At each end of an oven's control panel, something must join the panel to the casing's side sheet and close off the space behind it. The side's inner face runs square to the panel and begins 39 mm behind the panel's rear face; two tapping screws of 4.2 mm come through it 52 mm behind that face, 15 mm above and below the panel's middle. The panel is steel, has 89 mm free between its top and bottom flanges, and weighs about 2 kg with its controls; it also takes the push of fingers and knobs, and 120,000 of these parts are needed a year.

The job is a stiff corner, so an angle of 0.8 mm DC01 steel will do. One leg, 24 mm wide, is welded flat to the panel's back. The other runs 62.6 mm rearward and overlaps the side sheet by about 23 mm, enough for the two screws.

At 86 mm high the angle nearly fills the space between the panel's flanges. It closes the end of the compartment, and its tall fold resists pushes on the controls.

The screw holes are drawn into collars 2.1 mm long, as flat 0.8 mm sheet would hold less than one turn of thread. They lie evenly about the middle, so the same part turned half round serves the other end.

With 120,000 a year and one fold, a progressive die pierces, trims and bends it. Powder coating follows after welding, together with the panel.

The model, in OpenSCAD:

```openscad
// Panel bracket. Holds the control panel, and closes its end.
// Z runs rearward from the panel's rear face, Y upright from its middle; X = 0 is the side's inner face.

$fn = 96;
eps = 0.01;

HANDS = [1, -1];
THIN = 0.6;
SHEET = 0.8;
GLASS = 4;
TAPE = 1;
PILOT = 3.2;
COLLAR_H = 1.3;
FASCIA_Z = 548;
TOP_Z = 594;
PANEL_Y = GLASS + TAPE + SHEET;
PANEL_H = 2 * (TOP_Z - THIN - FASCIA_Z - 0.1);

y = PANEL_H / 2 - 2.3;
bend = 2 * SHEET;
top = bend + 61;

// Points of the bend at radius r, from angle a to angle b
function arc(r, a, b, n = $fn / 4) =
    [for (i = [0:n]) let (t = a + (b - a) * i / n) [-bend + r * cos(t), bend + r * sin(t)]];

// The formed sheet
module part() {
    rotate([90, 0, 0])
        linear_extrude(2 * y, center = true)
            polygon(concat(
                [[-24 - bend, 0]],
                arc(bend, -90, 0),
                [[0, top], [-SHEET, top]],
                arc(bend - SHEET, 0, -90),
                [[-24 - bend, SHEET]]
            ));
}

// Drawn holes for the tapping screws that reach the piece
module screws() {
    for (s = HANDS)
        translate([0, s * 15, 58 - PANEL_Y])
            rotate([0, -90, 0])
                children();
}

module collars() {
    screws()
        translate([0, 0, SHEET / 2])
            cylinder(d = PILOT + SHEET, h = SHEET / 2 + COLLAR_H);
}

module holes() {
    screws()
        translate([0, 0, -eps])
            cylinder(d = PILOT, h = SHEET + COLLAR_H + 2 * eps);
}

difference() {
    union() {
        part();
        collars();
    }
    holes();
}
```
